The loader's arm is a welded box, and you have its side plates. Distances run outward from the swing axis, heights from the arm's underside. The tip carries about 1000 kg at 2465 mm, and with the arm's own weight the root sees 27 kN m. The two side plates stand 200 mm apart outside. Two 6 mm flanges lie between them, with undersides at heights 5 and 429.

Behind the axis, the carriage's wall is 115 mm away while the arm swings 39.5 degrees each way. At the tip, a plate 390 mm long and 16 mm thick above the underside lies under the arm, from 2265 to 2655 mm. A sheet hood slopes over the end. Its inside runs from 2515 mm out at height 450 to 2655 mm at height 80, and a 6 mm end plate still has to fit under it. The arm should be light, since the lift carries it. That makes 120 side plates a year.

Depth is the cheap way to stiffness here, so the web is 450 mm deep and only 4 mm thick, in S355. Two webs and the flanges have a second moment of area of about 164 x 10⁶ mm⁴. Just outside the root bearings the stress is then 27 kN m x 225 / 164 x 10⁶ = 37 MPa, and the tip sinks about 1.5 mm from bending.

The shear is small: 12 kN over two webs is 3.3 MPa, far from buckling a plate of this depth.

The plate is 2689 mm long and laser-cut without holes. It ends 40 mm behind the axis, which keeps 20 mm from the carriage's wall at full swing. Its lower edge steps up 16 mm at the tip and sits on the tip plate, so both can be welded along that edge. The end slopes back under the hood, where little moment is left, and stops at 2649 mm to leave room for the end plate.

The part in build123d (millimetres):

```python
"""Arm web. The swing axis is at x = 0, and the tip points to -x; z counts from the floor, with the arm's underside at z = 1490."""

from build123d import *

ARM_LENGTH = 2465
ARM_Z = (1490, 1940)
ARM_TAIL = 40
ARM_WEB = 4
TIP_PLATE = (-190, 200)
TIP_T = 16
NOSE_TOP = 1565
NOSE_T = 6


def outline(*points, mode=Mode.ADD):
    Polygon(*points, align=None, mode=mode)


def upright(thickness):
    """The sketch plane of a plate that stands along x, centred on y = 0."""
    return Plane.XZ.offset(-thickness / 2)


nose, (low, top) = TIP_PLATE[0] - ARM_LENGTH + NOSE_T, ARM_Z
with BuildPart() as web:
    with BuildSketch(upright(ARM_WEB)):
        outline((ARM_TAIL, low), (ARM_TAIL, top), (nose + 150, top), (nose, NOSE_TOP), (nose, low + TIP_T), (TIP_PLATE[1] - ARM_LENGTH, low + TIP_T), (TIP_PLATE[1] - ARM_LENGTH, low))
    extrude(amount=ARM_WEB)

result = web.part
```
